One thruster of an underwater vehicle turns against the other two, which cuts the net torque on the hull. It needs a left-handed propeller. Positions run aft from the shaft's shoulder.

- Shaft: 7.96 mm with a flat 3.1 mm from its centre, up to 24.5 mm; then an M6 thread.
- A 1.6 mm washer, 16 mm across, lies on the shoulder. Another, 12 mm across, and an M6 lock nut clamp from behind.
- Ahead of the shoulder a seal boss, 34 mm across, ends at −2, and the body's flat end lies at −17. One screw head stands 2.2 mm off that face, 22 mm from the axis, and another 1.4 mm off the boss's side.
- Surrounding ring: 156 mm bore.
- 2,000 rpm, 0.95 N m peak; 60 N ahead at rest, 69 N to be allowed for.
- Pitch 100 mm suits the vehicle's speed.
- Sea water; 60 a year.

Sixty left-handed propellers a year don't pay for a mould with five twisted blades. Sintered PA12 needs no tool and resists sea water.

The blades reach 75 mm radius at mid-chord, and their corners sweep 76.1, about 2 mm inside the ring. They thin from 5 mm at the root to 2.2 at the tip. Each takes 69 / 5 = 13.8 N at about 22 mm from the hub, which bends the root by 6 MPa.

The hub is a 65 mm shell with a 3.1 mm wall, open ahead. It covers the seal boss and the screw heads. A central boss 18 mm across is clamped between the washers over 23.4 mm. Its D-shaped bore carries the torque on the flat at about 20 MPa peak, under half of what PA12 bears.

The nut sits in a pocket in the hub's rounded rear end, out of the flow.

The part in CadQuery (millimetres):

```python
"""Left propeller, drawn about the y axis, which points aft; the shaft's shoulder, the brief's zero, lies at y = 133."""

import math
import cadquery as cq


def evenly(count, first=0):
    return [first + 360 * k / count for k in range(count)]


SEAL_BOSS_END = 131
HUB_R, HUB_FROM, HUB_END, HUB_ROUND = 32.5, 117.5, 170, 14
HUB_WALL, HUB_BOSS_R, HUB_SEAT, WASHER_T = 3, 9, 158, 1.6
SHAFT_R = 3.98
SHAFT_FLAT = 3.1
SHAFT_SHOULDER = SEAL_BOSS_END + 2
BLADES, BLADE_Y, BLADE_PITCH = 5, 145, 100  # at 0.95 N m one gives 60 N at rest, and three give 5 knots against 65 N of drag
BLADE_ROWS = [(29.5, 20, 5), (42, 22, 4.4), (56, 25, 3.6), (67, 27, 2.8), (75, 26, 2.2)]  # radius, chord, thickness


def band(r0, r1, s0, s1):
    return [(r0, s0), (r1, s0), (r1, s1), (r0, s1)]


def flatted(r, flat):
    """A round section with a flat toward +y."""
    return cq.Sketch().circle(r).push([(0, flat + r / 2)]).rect(2 * r, r, mode="s").reset()


def make_left_propeller():
    sections = [
        cq.Wire.makeEllipse(
            chord / 2,
            thickness / 2,
            cq.Vector(0, BLADE_Y, r),
            cq.Vector(0, 0, 1),
            cq.Vector(2 * math.pi * r, -BLADE_PITCH, 0),
        )
        for r, chord, thickness in BLADE_ROWS
    ]
    blade = cq.Workplane(obj=cq.Solid.makeLoft(sections))

    propeller = (
        cq.Workplane("XY")
        .moveTo(0, HUB_FROM)
        .lineTo(HUB_R, HUB_FROM)
        .lineTo(HUB_R, HUB_END - HUB_ROUND)
        .tangentArcPoint((-HUB_ROUND, HUB_ROUND))
        .lineTo(0, HUB_END)
        .close()
        .revolve(360, (0, 0, 0), (0, 1, 0))
    )
    for a in evenly(BLADES, 54):
        propeller = propeller.union(blade.rotate((0, 0, 0), (0, 1, 0), a))
    for room in (
        band(HUB_BOSS_R, HUB_R - HUB_WALL - 0.1, HUB_FROM, HUB_SEAT - 2 * HUB_WALL),
        band(0, HUB_BOSS_R, HUB_FROM, SHAFT_SHOULDER + WASHER_T),
        band(0, HUB_BOSS_R, HUB_SEAT, HUB_END),
    ):
        propeller = propeller.cut(cq.Workplane("XY").polyline(room).close().revolve(360, (0, 0, 0), (0, 1, 0)))
    bore = cq.Workplane("XZ").placeSketch(flatted(SHAFT_R + 0.15, SHAFT_FLAT + 0.15)).extrude(-HUB_END)
    return propeller.cut(bore)


result = make_left_propeller()
```
